- One of two upright frames that carry a robot track's running gear; 400 a year. Mud and salt.
- Coordinates: y rearward, z above the floor, mm.
- Arm pivots: 13.9 spigots at y -283.6, -48.6, 186.4; z 215.5.
- Damper pins: 9.9 spigots bearing on 2.7 mm, at y -151.3, 83.7, 318.7; z 240.5; up to 2.1 kN each.
- Support bars: 19.9 diameter, at the pivots' y, z 272; welding shifts them up to 1 mm.
- Roller axles: 16 mm spigots, flatted on top 6.3 from centre, at (-212, 281), (114, 281), (372, 281), (-335, 151).
- Idler shoe: 24 long, 18 high, slides from y -409 to -379 at z 246.
- Spring plate's tab: 10 x 16, at (-311, 246).
- Drive housing: 58 nose at (394, 190), also shifting 1 mm. A 94 mm ring on it, with four M6 screws on 76, at 45 degrees to the axes, brings 2.6 kN.
- Track lugs pass above at z 298.7; ahead of the first roller they sink, to 296 at y -311.

Everything here lies in one plane, so the frame is a flat plate: 304 for the salt, 4 mm thick, laser-cut with its holes. The damper pins press hardest, 2.1 kN on 9.9 x 2.7 mm, or 79 MPa, which 304 carries.

Holes for spigots have 0.3 mm of play. Those for the welded bars and the housing have 2 mm, because welding decides where these end up. The housing's ring takes up that play and is screwed into four M6 holes, drilled and tapped after cutting. D-shaped holes stop the roller axles from turning. The idler's slot is 55 x 18.5 mm: 0.25 mm above and below the shoe, and half a millimetre beyond each end of its travel.

The top edge runs at z 289, nearly 10 mm under the lugs, and 7 mm at its front end. Only the roller bosses rise to 295, where the rollers hold the track up. At the rear the plate widens to a 47 mm radius behind the ring. Brushing breaks the cut edges.

The model, in CadQuery:

```python
"""Inner frame, lying flat: x here is the robot's y, rearward, and y is its z, above the floor."""

import math
import cadquery as cq

EDGE_BREAK = 0.3  # on the cut edges
BAND_T = 9
TREAD_H = 15
ROAD_R = 54
IDLER = (-387, 246)
APPROACH = (-335, 151)
ROLLER_Z = 281
ROLLERS = [(y, ROLLER_Z) for y in (-212, 114, 372)]
ROAD = [(-196 + 235 * k, ROAD_R + BAND_T + TREAD_H) for k in range(3)]
SPROCKET = (394, 190)
AXLE_SPIGOT_D, AXLE_FLAT = 16, 6.3  # a flatted spigot lies in a D-hole of each plate, so the axle stands still while its nuts are run on
PLATE_T = 4
FRAME_LOW, FRAME_EDGE, FRAME_NOSE_R, FRAME_FILLET = 226, 18, 17, 6
FRAME_TOP = 289  # nearly 10 under the guide lugs, 7 at the front end; at its least tension the top run sags 2
FRAME_BOSS_R = 14  # round the rollers' axles: the drive horns pass over it when the track is slid on
CROSS_Z = 272
CROSS_STEP_D = 19.9
SPIGOT_D = 13.9
CUT_PLAY, WELD_PLAY = 0.3, 2  # of a cut hole on a turned piece, and on a piece that welding places
TENSION_TRAVEL, TENSION_RETRACT = (-22, 2), 8  # working travel; how far the screw draws the idler back to change the track
TENSION_Y = -311
TENSION_T = 10
TENSION_TAB = 16
TAB_PLAY = 0.8
SHOE_D = 24
SHOE_FLATS = 18
SHOE_PLAY = 0.25
ARM_LENGTH, ARM_ANGLE = 163, 32.5  # the arms trail; as drawn they carry the empty robot
DAMPER_ARM, DAMPER_LENGTH = 50, 125
EYE_SPIGOT_D = 9.9
HOUSING_D = 58
HOUSING_RING_D = 94
HOUSING_RING_PCD = 76


def polar(at, distance, angle):
    return at[0] + distance * math.cos(math.radians(angle)), at[1] + distance * math.sin(math.radians(angle))


def heading(a, b):
    return math.degrees(math.atan2(b[1] - a[1], b[0] - a[0]))


def tangents(circles):
    """For circles (x, y, r) listed anticlockwise: the outward normal of the tangent that leaves each."""
    return [heading(a, b) - math.degrees(math.acos((a[2] - b[2]) / math.dist(a[:2], b[:2])))
            for a, b in zip(circles, circles[1:] + circles[:1])]


def wrap(circles):
    """The plate inside a band drawn tight round the circles."""
    normals, outline = tangents(circles), cq.Workplane("XY")
    for k, here in enumerate(circles):
        sweep = (normals[k] - normals[k - 1]) % 360
        start, middle, end = (polar(here, here[2], normals[k - 1] + sweep * f) for f in (0, 0.5, 1))
        outline = outline.lineTo(*start) if k else outline.moveTo(*start)
        outline = outline.threePointArc(middle, end)
    return outline.close().extrude(PLATE_T)


PIVOTS = [polar(wheel, ARM_LENGTH, 90 + ARM_ANGLE) for wheel in ROAD]
LOWER_EYES = [polar(pivot, DAMPER_ARM, ARM_ANGLE - 90) for pivot in PIVOTS]
UPPER_EYES = [polar(eye, DAMPER_LENGTH, ARM_ANGLE) for eye in LOWER_EYES]
CROSS_BARS = [(y, CROSS_Z) for y, _ in PIVOTS]
HOUSING_RING_HOLES = [polar(SPROCKET, HOUSING_RING_PCD / 2, 45 + 90 * k) for k in range(4)]


def axle_hole():
    """Cutter of the D-hole for an axle's spigot, with the flat on +y."""
    r, flat = (AXLE_SPIGOT_D + CUT_PLAY) / 2, AXLE_FLAT + CUT_PLAY / 2
    half = math.sqrt(r**2 - flat**2)
    return cq.Workplane("XY").moveTo(half, flat).threePointArc((0, -r), (-half, flat)).close().extrude(PLATE_T)


low, high, rear = FRAME_LOW + FRAME_EDGE, FRAME_TOP - FRAME_EDGE, (*ROLLERS[-1], FRAME_BOSS_R)
front, d_hole = (IDLER[0] + TENSION_TRAVEL[0], IDLER[1], FRAME_NOSE_R), axle_hole()

frame = wrap([front, (IDLER[0], low, FRAME_EDGE), (rear[0], low, FRAME_EDGE), (rear[0] - 10, high, FRAME_EDGE), (TENSION_Y, high, FRAME_EDGE)])
frame = frame.union(wrap([front, (*APPROACH, FRAME_BOSS_R), (APPROACH[0] - 8, low + 5, FRAME_EDGE)]))
for y, z in ROLLERS:
    frame = frame.union(wrap([(y, z, FRAME_BOSS_R), (y - 35, high - 5, FRAME_EDGE), (min(y + 35, rear[0]), low + 5, FRAME_EDGE - 1)]))
for y, z in PIVOTS:
    frame = frame.union(wrap([(y, z, FRAME_EDGE + 1), (y + 14, low + 5, FRAME_EDGE), (y - 20, low + 5, FRAME_EDGE)]))
frame = frame.union(wrap([(*SPROCKET, HOUSING_RING_D / 2), rear, (rear[0] - 50, low + 5, FRAME_EDGE)]))

frame = (
    frame.edges("|Z")
    .edges(cq.selectors.BoxSelector((APPROACH[0], FRAME_LOW - 0.01, 0), (PIVOTS[-1][0] + 40, FRAME_LOW + 0.01, PLATE_T)))
    .fillet(FRAME_FILLET)
)

for places, d in [
    (PIVOTS, SPIGOT_D + CUT_PLAY),
    (UPPER_EYES, EYE_SPIGOT_D + CUT_PLAY),
    (CROSS_BARS, CROSS_STEP_D + WELD_PLAY),
    ([SPROCKET], HOUSING_D + WELD_PLAY),
]:
    frame = frame.pushPoints(places).circle(d / 2).cutBlind(PLATE_T)
for at in (APPROACH, *ROLLERS):
    frame = frame.cut(d_hole.translate((*at, 0)))

# the slot's flanks are dressed smooth
slot = (
    cq.Workplane("XY")
    .box(TENSION_RETRACT - TENSION_TRAVEL[0] + SHOE_D + 1, SHOE_FLATS + 2 * SHOE_PLAY, PLATE_T, centered=(True, True, False))
    .edges("|Z")
    .fillet(4)
    .translate((IDLER[0] + (TENSION_TRAVEL[0] + TENSION_RETRACT) / 2, IDLER[1], 0))
)
frame = (
    frame.cut(slot)
    .pushPoints([(TENSION_Y - TAB_PLAY / 2, IDLER[1])])
    .rect(TENSION_T + TAB_PLAY, TENSION_TAB + 2 * CUT_PLAY)
    .cutBlind(PLATE_T)
)
frame = frame.pushPoints(HOUSING_RING_HOLES).circle(3).cutBlind(PLATE_T)  # M6

# Breaks the cut edges on both faces. Round holes are left, as screws, pins and fittings cover them.
result = frame.faces("|Z").edges().filter(lambda edge: not edge.IsClosed()).chamfer(EDGE_BREAK)
```
